A 1.2 mm stainless deck has a slot through which a moving stand rises. The slot needs a rim, so that water on the deck doesn't run in. Two of this part, set end to end, make the whole rim.

Positions are from the slot's middle and the deck's top. The slot is 292 × 144 mm, with corners of 2.7 radius. The stand and its bolts come within 142 of the middle lengthwise and 68 across. A pleated cover slides over the rim, its underside 6.3 above the deck.

No load beyond a wiping hand. Flour, dough water and cleaning agents. 600 pieces a year.

I make each half as a U in 1.2 mm stainless 304, like the deck it is welded to. A closed ring would trap the brake's punch; a U with two bends comes off freely, and the two halves meet at the middle of the slot's short sides.

The U measures 291.6 × 71.8 outside, which leaves two of them 0.2 of play all round in the slot, for the weld to fill. At 292 × 72 they would be exactly the slot's size, and a bend that is slightly out would keep them from dropping in. A bend radius of 1.5 inside gives 2.7 outside, which matches the slot's corners.

The strip is 10 mm high: 6 above the deck, 0.3 under the cover, and 4 below the deck's top, so that it passes right through the sheet and can be welded from underneath. Inside, the play and 1.2 mm of wall leave 2.6 mm to the stand both lengthwise and across.

The part in build123d (millimetres):

```python
"""Coaming. Half of the slot's rim, about the slot's middle; z = 0 is its lower edge, 4 below the deck's top."""

from build123d import *

THIN = 1
SKIN = 1.2
SHEET = 2
UPRIGHT_T = 3
PLATE = 5
BEND_R = {THIN: 1.5, SKIN: 1.5, SHEET: 2.5, UPRIGHT_T: 4, PLATE: 5}
DECK_SLOT, COAMING = (-87, 205, 34, 178), (-4, 6)  # x from and to, y from and to; the slot's rim, under and over the deck
COAMING_PLAY = 0.2  # all round in the slot, so that the bent halves drop in; the weld fills it


def folded(t, *path):
    """The section of a sheet t thick that lies to the left of a path of square bends."""
    ways = [(Vector(b) - Vector(a)).normalized() for a, b in zip(path, path[1:])]
    lefts = [Vector(), *(Vector(-way.Y, way.X) for way in ways), Vector()]
    beside = [Vector(p) + (a + b) * t for p, a, b in zip(path, lefts, lefts[1:])]
    with BuildSketch() as section:
        Polygon(*path, *beside[::-1], align=None)
        for k in range(1, len(path) - 1):
            inside, outside = (beside[k], path[k]) if ways[k - 1].cross(ways[k]).Z > 0 else (path[k], beside[k])
            for corner, radius in ((inside, BEND_R[t]), (outside, BEND_R[t] + t)):
                fillet(section.vertices().sort_by_distance(Vector(corner))[0], radius)
    return section.sketch


x, y = (DECK_SLOT[1] - DECK_SLOT[0]) / 2 - COAMING_PLAY, (DECK_SLOT[3] - DECK_SLOT[2]) / 2 - COAMING_PLAY
with BuildPart() as coaming:
    extrude(folded(SKIN, (x, 0), (x, y), (-x, y), (-x, 0)), COAMING[1] - COAMING[0])

result = coaming.part
```
